- Front strip between a cabinet's door opening and its side. Taken off to reach the cable gutter behind.
- Datum: the opening's edge is x = 0, outward positive; its middle is y = 0; the cabinet's front face is z = 0, inward negative.
- Cabinet side at x = 110. M6 screws at (97.2, ±300) and (50.5, ±446). The latter two go into the end trims, and this part must hold those at their right distance, since it sets the doors' end play.
- End trims begin at y = ±457; inside x = 5.5 a tongue of theirs comes down to y = ±439.
- The door turns about x = -16.5, z = -10.4; its heel sweeps a radius of 15.6 mm.
- Hinge brackets stand behind from y = ±412 outward.
- With the door open, the gutter's edge should be closed off to about z = -28.
- Either side of the cabinet; 4,000 a year.

The strip is 2.28 mm steel, 912.4 mm long, with 0.8 mm gaps to the end trims, and symmetrical end to end so that it fits either side.

A flange along the opening closes the gutter. Bent square, it would leave the door's heel only 0.9 mm as it swings. I lean it back by 20°, which opens the gap to about 2.7 mm. That takes one acute brake bend. The flange is 820 mm long and ends 2 mm short of the hinge brackets.

The two screws near the opening's middle pass 8 mm holes, loose on M6. The two at the ends pass slots 9 × 6.4 mm, long across the strip but close along it. They forgive the bend's tolerance in width, yet fix the end trims' spacing to within 0.4 mm. Laser cutting places those slots accurately in the same pass as the outline.

The model, in OpenSCAD:

```openscad
// Side trim. x runs outward from the door opening. The flange ends short of the hinge brackets.
// z = 0 is the strip's outer face here; the cabinet's front face, on which the strip lies, is at z = -FRONT_T.

$fn = 96;
eps = 0.01;

GA13 = 2.28;
COVER_HOLE = 8;  // wide clearance for M6 screws that are placed across bends
BOX_W = 1067;
FRONT_T = GA13;  // sheet of trims and doors
FRONT_BEND = 1.5;  // their inner bend radius
FRONT_R = FRONT_BEND + FRONT_T;
TRIM_CORNER = 6;
OPENING_Y = 439;
TONGUE_X = 429;
SEAM_Y = 457;
SEAM_GAP = 0.8;
SEAM_R = 3;
TRIM_SCREW_X = 520.7;
SIDE_SCREW_Y = 300;
SEAM_SCREW_X = 474;
SEAM_SCREW_Y = 446;
SEAM_SLOT_L = 9;
SEAM_SLOT_W = 6.4;  // close on the screws along y, so that the side trims set the length of the door opening
CORNER_Y = [412, 484];
COLLAR_H = 4;
DOOR_FLOAT = 2;
DOOR_Y = OPENING_Y - COLLAR_H - DOOR_FLOAT / 2;
SIDE_RETURN = 20;  // the side trim's flange leans back, clear of the door's heel, and closes the gutter
SIDE_FLANGE = 32;
SIDE_X = 423.5;
SIDE_FLANGE_Y = CORNER_Y[0] - 2;

width = BOX_W / 2 - SIDE_X;
y = SEAM_Y - SEAM_GAP;
notch = TONGUE_X + SEAM_GAP - SIDE_X;
bend = tan(45 + SIDE_RETURN / 2);  // distance from a bend's apex to its tangent point, per radius
apex = FRONT_R * (1 - bend);

function xy(p) = [p.x, p.y];
function unit(v) = v / norm(v);

// The arc that rounds corner p between its neighbours a and b.
function arc(a, p, b, radius, steps = $fn / 4) =
    let (
        before = unit(p - a),
        after = unit(b - p),
        turn = sign(cross(before, after)),
        sweep = acos(before * after),
        heading = atan2(before.y, before.x),
        centre = p - before * radius * tan(sweep / 2) + turn * radius * [-before.y, before.x]
    )
    [for (i = [0 : steps])
        let (angle = heading + turn * (sweep * i / steps - 90))
        centre + radius * [cos(angle), sin(angle)]];

// A closed outline; a corner's third number is its radius.
module outline(corners) {
    n = len(corners);
    polygon([for (i = [0 : n - 1])
        let (c = corners[i])
        each c.z == 0
            ? [xy(c)]
            : arc(xy(corners[(i + n - 1) % n]), xy(c), xy(corners[(i + 1) % n]), c.z)]);
}

module plate() {
    far = [
        [width, y, TRIM_CORNER],
        [notch, y, SEAM_R],
        [notch, DOOR_Y, SEAM_R - SEAM_GAP],
        [FRONT_R, DOOR_Y, 0]
    ];
    near = [for (i = [len(far) - 1 : -1 : 0]) [far[i].x, -far[i].y, far[i].z]];
    translate([0, 0, -FRONT_T])
        linear_extrude(FRONT_T)
            outline(concat(near, far));
}

// Sheet that is bent about y, from the plate into the leaning flange.
module fold() {
    tip = [apex + SIDE_FLANGE * sin(SIDE_RETURN), -SIDE_FLANGE * cos(SIDE_RETURN)];
    rotate([90, 0, 0])
        linear_extrude(2 * SIDE_FLANGE_Y, center = true)
            outline([
                [width, 0, 0],
                [apex, 0, FRONT_R],
                [tip.x, tip.y, 0],
                [tip.x + FRONT_T * cos(SIDE_RETURN), tip.y + FRONT_T * sin(SIDE_RETURN), 0],
                [FRONT_R - FRONT_BEND * bend, -FRONT_T, FRONT_BEND],
                [width, -FRONT_T, 0]
            ]);
}

module slot(length, w) {
    hull()
        for (i = [-1, 1])
            translate([i * (length - w) / 2, 0])
                circle(d = w);
}

difference() {
    union() {
        plate();
        fold();
    }
    translate([0, 0, -FRONT_T - eps])
        linear_extrude(FRONT_T + 2 * eps)
            for (i = [-1, 1]) {
                translate([TRIM_SCREW_X - SIDE_X, i * SIDE_SCREW_Y])
                    circle(d = COVER_HOLE);
                translate([SEAM_SCREW_X - SIDE_X, i * SEAM_SCREW_Y])
                    slot(SEAM_SLOT_L, SEAM_SLOT_W);
            }
}
```
